- Top link of the parallelogram that carries a monitor; it also hides the mechanism from above and from the sides.
- Datum: the rear pivot. The front pivot is 188 mm away; the link swings 46° up and down.
- Each end straddles a cast knuckle 34 mm wide. Pivots are 10 mm shoulder screws in flanged bushes, which press into 12 mm seats 4.5 mm long. The flanges seat 22.3 mm either side of centre.
- Stop edges on the knuckles meet the link 11 mm above the pivot line at each end of the swing.
- Just behind the rear pivot the knuckle's crown rises 6.5 mm above it.
- Between the pivots run an 18 mm gas spring and, with pivots 34 mm below these, a lower link 26 mm wide. The heads of the lower pivots' screws reach 18.9 mm either side of centre and swing up between this link's sides.
- Load: 1.1 kN of pull, and 8 N·m of twist when the screen is turned sideways.
- Indoors, wiped clean; 100,000 a year.

A channel open below covers the spring and lets the lower link nest inside. I die-cast it in A380 with 1° of draft, so it leaves the die in one straight pull, and powder-coat it.

The pull is small for this section: 1,100 N over nearly 400 mm² is about 3 MPa. The twist adds about 8,000 × 3.5 / 1,400 mm⁴ = 20 MPa of shear in the open section. Casting and handling set the walls instead, at 3.5 mm for the sides and 2.5 mm for the roof. The sides reach 29.5 mm below the pivots to hide the works.

The roof's inner face lies 11 mm above the pivot line, so it is itself the stop at both ends of the swing. Behind the rear pivot the roof is cut away; otherwise it would strike the knuckle's crown as the arm rises.

Round each pivot a boss thickens the side inward to give the bush its 4.5 mm seat, and leaves 0.8 mm beside the knuckle. Each pair of seats is bored straight through in line, then spot-faced and masked from the paint.

The part in CadQuery (millimetres):

```python
"""Upper link."""

from math import radians, tan
import cadquery as cq

DRAFT = 1
SLOPE = tan(radians(DRAFT))
LINK_L = 188
EAR_R = 11
LINK_TOP, LINK_SKIRT, LINK_Y, LINK_IN, LINK_SEAT = 13.5, -29.5, 22.8, 19.3, 22.3
LINK_BOSS, LINK_BOSS_R = 17.8, 8.5  # inside the upper link, round its bushes
MAIN_D = 12
SEAT_D = 14.5


def outline(corners):
    """A sketch from corners (x, y) or (x, y, radius)."""
    points = [c[:2] for c in corners]
    s = cq.Sketch().polygon([*points, points[0]])
    for x, y, r in (c for c in corners if len(c) > 2):
        s = s.reset().vertices(cq.selectors.NearestToPointSelector((x, y, 0))).fillet(r)
    return s.reset()


def mirrored(half):
    return [*half, *[(-c[0], *c[1:]) for c in half[::-1] if c[0]]]


def lengthwise(corners):
    """An outline across the link, drawn out past both its ends."""
    return cq.Workplane("YZ", origin=(-20, 0, 0)).placeSketch(outline(corners)).extrude(LINK_L + 40)


LINK_SIDE = [(-11.5, LINK_TOP, 12), (-11.5, -6, 12), (9, LINK_SKIRT, 10), (LINK_L - 15.5, LINK_SKIRT, 8), (LINK_L + 10, -4, 6), (LINK_L + 5, LINK_TOP)]


def link_room():
    """It leaves a boss at each pivot, which runs up to the roof."""
    room = lambda y: lengthwise(mirrored([(y + 40 * SLOPE, -40), (y - EAR_R * SLOPE, EAR_R, 1)]))
    r = LINK_BOSS_R
    boss = outline(mirrored([(r, -r, r - 0.5), (r + 0.7, EAR_R + 1)]))
    space = room(LINK_IN)
    for x in (0, LINK_L):
        space = space.cut(cq.Workplane("XZ", origin=(x, 0, 0)).placeSketch(boss).extrude(30, both=True))
    return space.union(room(LINK_BOSS))


def upper_link_casting():
    y = lambda z: LINK_Y - z * SLOPE
    body = cq.Workplane("XZ").placeSketch(outline(LINK_SIDE)).extrude(23.5, both=True).faces("|Y").chamfer(2.5)
    drafted = lengthwise(mirrored([(y(-40), -40), (y(LINK_TOP), LINK_TOP - 0.01, 5)]))
    roof_end = (
        cq.Workplane("XZ")
        .polyline([(-20, EAR_R - 1), (0.5, EAR_R), (0.8, 20), (-20, 20)])
        .close()
        .extrude(30, both=True)
    )
    return body.intersect(drafted).cut(link_room()).cut(roof_end)


pivots = [(0, 0), (LINK_L, 0)]
bores = cq.Workplane("XZ").pushPoints(pivots).circle(MAIN_D / 2).extrude(30, both=True)
seats = cq.Workplane("XZ").workplane(offset=LINK_SEAT).pushPoints(pivots).circle(SEAT_D / 2).extrude(30 - LINK_SEAT)

result = upper_link_casting().cut(bores).cut(seats).cut(seats.mirror("XZ"))
```
